Each rear foot of a 2,300 kg welding positioner is a round-topped steel tunnel whose open end slants at 57 degrees to the floor. This piece closes that end and gives the crane a place to lift. Measured up the slope from the base plate, the opening is 164 mm high and 152 mm wide outside, with straight sides for the first 41 mm and half an ellipse above. A sling hook up to 50 mm thick must pass through. Four such points share the lift, but two may end up carrying everything, 11.3 kN each. Eighty are needed a year.

Closing the tunnel and lifting by it can be one flat plate. It is laser-cut from 7.94 mm mild steel to the tunnel's outside shape and welded round the edge.

A 60 mm hole at half height passes the hook with 10 mm to spare. It leaves at least 38 mm of plate on each side and 52 mm above. If a hook pulls up the slope with 11.3 kN, the two shear lines above the hole give 11,300 / (2 × 52 × 7.94) = 14 MPa. A hook that pulls straight up also bends the plate, as 11.3 × cos 57° = 6.2 kN then acts square to it. This is the harder case. Even if the weld round the edge is counted only as a hinge, the plate above the hole, with a yield point of 235 MPa, folds at about π × 235 × 7.94² / 4 = 11,600 N, 1.9 times that pull. The plate therefore needs no doubler or separate lifting eye.

The model, in FreeCAD:

```python
"""Foot nose."""

import math
import FreeCAD as App
import Part
from FreeCAD import Vector

P8 = 7.94
P13 = 12.7
LEG_R = 76
FOOT_FALL, FOOT_HIGH, FOOT_LONG, FOOT_NOSE = 19, 266, 335, 57
LIFTING_D = 60


def sin(a):
    return math.sin(math.radians(a))


def cos(a):
    return math.cos(math.radians(a))


def tan(a):
    return math.tan(math.radians(a))


def make_foot_nose():
    crown_z = FOOT_HIGH - FOOT_LONG * tan(FOOT_FALL)
    nose_long, nose_round = (crown_z - P13) / sin(FOOT_NOSE), LEG_R / sin(FOOT_NOSE - FOOT_FALL)

    curve = [Vector(LEG_R * cos(a), nose_long - nose_round * (1 - sin(a)), 0) for a in range(0, 181, 15)]
    edges = [Part.Arc(*curve[k:k + 3]).toShape() for k in range(0, 12, 2)]
    edges += Part.makePolygon([curve[-1], Vector(-LEG_R, 0, 0), Vector(LEG_R, 0, 0), curve[0]]).Edges
    plate = Part.Face(Part.Wire(edges)).extrude(Vector(0, 0, P8))

    lifting_hole = Part.makeCylinder(LIFTING_D / 2, P8 + 2, Vector(0, nose_long / 2, -1))
    return plate.cut(lifting_hole)


result = make_foot_nose()
Part.show(result)
```
